Two AAA cells in a toy's handset must stay out of a child's reach, yet a parent has to change them with a screwdriver and lose nothing. Take zero at the middle of the cell bay, on the handset's outer face, with x along the cells and depth inward. The door's seat runs from x = -39.1 to 33.1 mm, is 24.4 mm wide and 1.5 mm deep. Beyond its end at 33.1 mm is a ledge 10.4 mm wide and 1.5 mm thick, with 2.8 mm of room behind it. The cells' axes lie 8.1 mm deep, 5.3 mm to each side, and a threaded M2.5 insert has its face at x = -30.45 mm, 7.1 mm deep. The handset gets dropped and sat on. One is needed per set, 100,000 a year.

A door with screws at both ends would take longer to open, so one end hooks in and the other takes a single screw. It is a flat ABS moulding, 68.9 x 24 mm and 1.5 mm thick.

The door drops into its longer seat and slides 3 mm, which brings a toe 10 mm wide under the ledge. Four shallow grooves give the thumb a hold. At the other end a boss reaches 7.1 mm deep to the insert, so tightening the screw doesn't bend the door.

The screw must not get lost. I use an M2.5 x 8 with thread on its last 3 mm only and a thin waist above. The floor of the boss is tapped after moulding: the screw is driven through once, and then only its waist lies in that thread, so it can turn but not fall out. Its head sits sunk in the boss.

Two ribs, one under each cell, keep the cells up, level with their contacts, and stiffen the plate.

CAD program (CadQuery, mm):

```python
"""Handset door."""

import math
import cadquery as cq

DRAFT = 0.7
PLAY = 0.1
CLEARANCE = 2.9
DOOR = 1.5
DOOR_SCREW = (2.5, 8)
DOOR_SCREW_THREAD = 3
DOOR_SCREW_HEAD = (5, 2.1)
DOOR_SCREW_SEAT = 2.3
DOOR_BOSS = 7.6
CONTACT_ROOM = 2.3
BAYS = {"AAA": dict(d=10.3, length=44.3, count=2, pitch=10.6, height=8.1, slide=3, hook=3.2, rib=5.3)}


def slope(degrees):
    return math.tan(math.radians(degrees))


Z = cq.Vector(0, 0, 1)


def peg(d, at, way, length):
    """A round post or hole, d across where it starts, that widens along its way."""
    return cq.Solid.makeCone(d / 2, d / 2 + length * slope(DRAFT), length, at, way)


cell = "AAA"
keeper = DOOR_SCREW[0]

bay = BAYS[cell]
# Half the bay's length along the door's slide, half its width
length = bay["length"] / 2 + CONTACT_ROOM
width = bay["count"] * bay["pitch"] / 2 + PLAY
x0, end, edge = -length - 11.5, length + 8.5, width + 1.3

# Where the door's boss meets the insert; the screw's thread begins just beyond.
at = cq.Vector(-length - 6, 0, DOOR_SCREW_SEAT + DOOR_SCREW[1] - DOOR_SCREW_THREAD - 0.2)
seat = cq.Vector(at.x, 0, DOOR_SCREW_SEAT)

lid = (
    cq.Workplane("XY", origin=(x0, 0, 0))
    .box(end - x0, 2 * edge, DOOR, centered=(False, True, False))
    .edges("|Z")
    .fillet(2)
    .union(peg(DOOR_BOSS, at, Z * -1, at.z - 1))
)

# The hook at the door's end: post and toe
post = cq.Workplane("XY", origin=(end - bay["hook"], 0, DOOR)).box(
    bay["hook"], 10, DOOR, centered=(False, True, False)
)
toe = cq.Workplane("XY", origin=(end, 0, DOOR + PLAY)).box(
    bay["slide"] - 0.5, 10, DOOR - PLAY, centered=(False, True, False)
)
lid = lid.union(post).union(toe)

# ribs that keep the cells up
rib_start, rib_end = -length + bay["slide"] + 1.5, length - 3
ribs = (
    cq.Workplane("XY", origin=((rib_start + rib_end) / 2, 0, DOOR))
    .pushPoints([(0, bay["rib"]), (0, -bay["rib"])])
    .rect(rib_end - rib_start, 1.2)
    .extrude(bay["height"] - bay["d"] / 2 - PLAY - DOOR)
)
lid = lid.union(ribs)

lid = (
    lid.cut(peg(DOOR_SCREW_HEAD[0] + 0.4, seat, Z * -1, 4))
    .cut(cq.Solid.makeCylinder(keeper / 2, DOOR, seat, Z))
    .cut(peg(CLEARANCE, seat + Z * DOOR, Z, 5))
)

# thumb grip
grip = (
    cq.Workplane("XY", origin=(length - 6, 0, 0))
    .rarray(2.5, 1, 4, 1)
    .rect(1.2, 9)
    .extrude(0.4)
)

result = lid.cut(grip)
```
